This sleeve holds the worm of a rotary table and lets a fitter raise or lower it by 0.2 mm to set the backlash. Datum: worm axis; x runs towards the motor from below the wheel's centre, mm.

- Housing bores, on an axis 2 behind the worm's: 54 from x −67 to −39, 46 from x 62. End seat at x −74.5, pocket 75 across.
- Worm, 34 across, enters from the left. Bearing pair 40 across, x −68 to −44; needle cup 26 × 16 from x 42; seal 30 × 7 from x 62.
- Wheel: 96 across, 18 wide, centre 60 above.
- Two M4 set screws push from the front at x −70.5, 20 above and below the axis.
- Six M4 screws from the end cap pass to the housing on a 63 circle about its bores.

Thrust 800 N either way. Oil inside, coolant outside. 1,200 yearly.

Since the housing's bores lie 2 mm behind the worm, turning the sleeve 6 degrees moves the worm 2 × sin 6° = 0.2 mm vertically. The sleeve is turned from C45: first the outside, then the bores in jaws bored off centre.

The outside steps from 54 to 46 mm, so that the nose O-ring passes the larger bore untouched. A 74 mm flange passes inward thrust to the housing. Its six arc slots let the sleeve swing 6 degrees either way round the cap's screws, and two notches receive the set screws.

A window 72 mm long opens the top. At the sleeve's 23 mm radius the wheel needs 2 × √(48² − 37²) = 61 mm. The window's floor lies 2 mm below the wheel's rim at mid setting. Two 12 mm holes underneath let oil in. The 35 mm bore passes the worm and leaves about 3.5 mm of wall on its front side.

The part in CadQuery (millimetres):

```python
"""Worm sleeve, drawn about the axis of the housing's bores; the worm's axis lies at y = 2.

z runs towards the motor from below the wheel's centre, x points up and y to the front.
"""

import math
import cadquery as cq

FIT = 0.04

THRUST_BEARING, THRUST_X, NEEDLE_BEARING, NEEDLE_X = (17, 40, 12), -44, (20, 26, 16), 42
WORM_SEAL, WORM_SEAL_X, CUP_SEAT_D = (17, 30, 7), 62, NEEDLE_BEARING[1] - 0.03
SLEEVE_D, SLEEVE_BORE, SLEEVE_END, SLEEVE_RING_XS, WINDOW_W, WINDOW_H = 54, 35, 69.5, (-65, 63), 72, 10
SLEEVE_NOSE_D, SLEEVE_STEP = 46, -40  # the sleeve is stepped: each O-ring touches nothing until it meets its own lead-in
ECCENTRIC, SWING, SWING_SLOT = 2, 6, 6  # swung 6 degrees either way, the sleeve lifts or lowers the worm by 0.2 and sets its backlash
NOTCH_W, NOTCH_Y, NOTCH_Z = 6, 16.5, 15.5
CAP_D = 74
CAP_SEAT = -74.5
CAP_X = -81
CAP_CIRCLE = 63
JACK_X = -70.5
CAP_ANGLES = [30 + 60 * k for k in range(6)]
OIL_HOLE_D, OIL_HOLE_XS = 12, (-18, 18)
SLEEVE = [(CAP_D, CAP_X), (CAP_D, CAP_SEAT, 0.3), (SLEEVE_D - FIT, CAP_SEAT), (SLEEVE_D - FIT, SLEEVE_STEP, 1),
          (SLEEVE_NOSE_D - FIT, SLEEVE_STEP), (SLEEVE_NOSE_D - FIT, SLEEVE_END, 1)]
SLEEVE_BORES = [(THRUST_BEARING[1], CAP_X, 1), (THRUST_BEARING[1], THRUST_X), (SLEEVE_BORE, THRUST_X), (SLEEVE_BORE, NEEDLE_X - 2),
                (CUP_SEAT_D, NEEDLE_X - 2), (CUP_SEAT_D, WORM_SEAL_X, 0.5), (WORM_SEAL[1], WORM_SEAL_X), (WORM_SEAL[1], SLEEVE_END, 0.5)]


def chamfered(line, outside=True):
    """The points of a turned outline with its chamfers worked in."""
    way = -1 if outside else 1
    ends = [(line[0][0] + 10 * way, line[0][1]), *line, (line[-1][0] + 10 * way, line[-1][1])]
    points = []
    for before, (d, z, *c), after in zip(ends, line, ends[2:]):
        for to_d, to_z, *_ in (before, after) if c else ():
            share = c[0] / math.dist((d / 2, z), (to_d / 2, to_z))
            points.append((d + (to_d - d) * share, z + (to_z - z) * share))
        if not c:
            points.append((d, z))
    return points


def turned(points):
    """A solid turned about Z from its outline's diameters and heights."""
    outline = [(0, points[0][1]), *[(d / 2, z) for d, z in points], (0, points[-1][1])]
    return cq.Workplane("XZ").polyline(outline).close().revolve(360, (0, 0, 0), (0, 1, 0))


def arc_slot(d, sweep_angle, width, height):
    """A slot along a circle, centred on +x."""
    r, a = d / 2, math.radians(sweep_angle / 2)
    inner, outer = r - width / 2, r + width / 2
    c, s = math.cos(a), math.sin(a)
    tip_x, tip_y = r * c - width / 2 * s, r * s + width / 2 * c
    return (
        cq.Workplane("XY")
        .moveTo(inner * c, -inner * s)
        .threePointArc((inner, 0), (inner * c, inner * s))
        .threePointArc((tip_x, tip_y), (outer * c, outer * s))
        .threePointArc((outer, 0), (outer * c, -outer * s))
        .threePointArc((tip_x, -tip_y), (inner * c, -inner * s))
        .close()
        .extrude(height)
    )


sleeve = turned(chamfered(SLEEVE))
for d, x in zip((SLEEVE_D, SLEEVE_NOSE_D), SLEEVE_RING_XS):
    groove = cq.Workplane("XY", origin=(0, 0, x)).circle(d / 2).circle((d - 3) / 2).extrude(2.65)
    sleeve = sleeve.cut(groove)

sleeve = sleeve.cut(turned(chamfered(SLEEVE_BORES, False)).translate((0, ECCENTRIC, 0)))

# the wheel reaches the worm here
window = cq.Workplane("XY", origin=(WINDOW_H, 0, 0)).box(SLEEVE_D, 2 * SLEEVE_D, WINDOW_W, centered=(False, True, True))
sleeve = sleeve.cut(window)

oil_holes = (
    cq.Workplane("YZ")
    .pushPoints([(0, x) for x in OIL_HOLE_XS])
    .circle(OIL_HOLE_D / 2)
    .extrude(-(SLEEVE_D / 2 + 1))
)
sleeve = sleeve.cut(oil_holes)

# two screws push on these notches and turn the sleeve
notches = (
    cq.Workplane("ZX", origin=(0, NOTCH_Y, 0))
    .pushPoints([(JACK_X, s * (NOTCH_Z + 10)) for s in (-1, 1)])
    .slot2D(20, NOTCH_W, 90)
    .extrude(SLEEVE_D / 2)
)
sleeve = sleeve.cut(notches)

swing_slot = arc_slot(CAP_CIRCLE, 2 * SWING, SWING_SLOT, CAP_SEAT - CAP_X).translate((0, 0, CAP_X))
for angle in CAP_ANGLES:
    sleeve = sleeve.cut(swing_slot.rotate((0, 0, 0), (0, 0, 1), angle))

result = sleeve
```
